Four of these hold a press cylinder together, so we need 1,200 a year.

Start at the upper face of the bottom flange, z = 0. The flange is 20 mm thick and has M10 threads right through; the rod must not touch the plate under it. The stack to be clamped is 553 mm high. On top come washers of 1.6 and 2.2 mm, a nut 8.4 mm high and a dome nut tapped 15 mm deep. The heads in the stack have 12 mm holes on a 75 mm square, and a barrel of 86 mm outside diameter stands in the middle.

Oil tries to part the stack with up to 35 kN, shared by the four, at each stroke and with shocks when a punch breaks through. The joints must never open. The rods are in plain sight in an oily workshop.

To keep the joints shut, the clamp must exceed 35 kN with margin. I tighten to 35 N m, about 17.5 kN a rod and 70 kN in all. On the M10 thread's 58 mm2 that is 302 N/mm2, which asks for tempered 42CrMo4 rather than plain steel.

The rod is 7/16 inch bright bar, 11.11 mm. Its ends can be turned down to a full M10, and it still passes the 12 mm holes with 0.4 a side. The long middle stays as drawn, so only the ends cost machine time on 1,200 pieces.

Length is 18 + 553 + 24 = 595. The 18 below is 1.8 diameters of thread and stops 2 short of the plate. The 24 above passes washers and nut, and leaves 11.8 in the dome nut. Each thread is 30 long, with a 3 mm run-out before the full bar. The rod is chromed, then baked, since hydrogen could crack steel this strong.

The model, in CadQuery:

```python
"""Tie rod. z = 0 is its lower end, 18 mm below the flange's upper face."""

import cadquery as cq

M10_D = 10  # major diameter
RELIEF = 3  # width of a thread's undercut or run-out
EDGE = 1
BASE_T, DAYLIGHT, TOP_T = 35, 405, 30
TOP_UNDER = BASE_T + DAYLIGHT
DECK = TOP_UNDER + TOP_T  # upper face of the top plate
FLANGE_T = 20
HEAD_T, WORK_BARREL_L, BLOCK_T, TOP_BARREL_L, CAP_T = 30, 165, 30, 306, 22
HEAD_Z = DECK + FLANGE_T
WORK_BARREL_Z = HEAD_Z + HEAD_T
BLOCK_Z = WORK_BARREL_Z + WORK_BARREL_L
TOP_BARREL_Z = BLOCK_Z + BLOCK_T
CAP_Z = TOP_BARREL_Z + TOP_BARREL_L
CAP_TOP = CAP_Z + CAP_T
TIE_D = 11.112
TIE_SCREWED, TIE_PROUD, TIE_THREAD = 18, 24, 30
TIE_Z = HEAD_Z - TIE_SCREWED
TIE_L = CAP_TOP + TIE_PROUD - TIE_Z


def round_bar(d, z0, z1):
    return cq.Workplane("XY", origin=(0, 0, z0)).circle(d / 2).extrude(z1 - z0)


length = TIE_L
thread_length = TIE_THREAD

rod = round_bar(M10_D, 0, length).edges("%CIRCLE").chamfer(EDGE)
rod = rod.union(round_bar(TIE_D, thread_length + RELIEF, length - thread_length - RELIEF))

result = rod
```
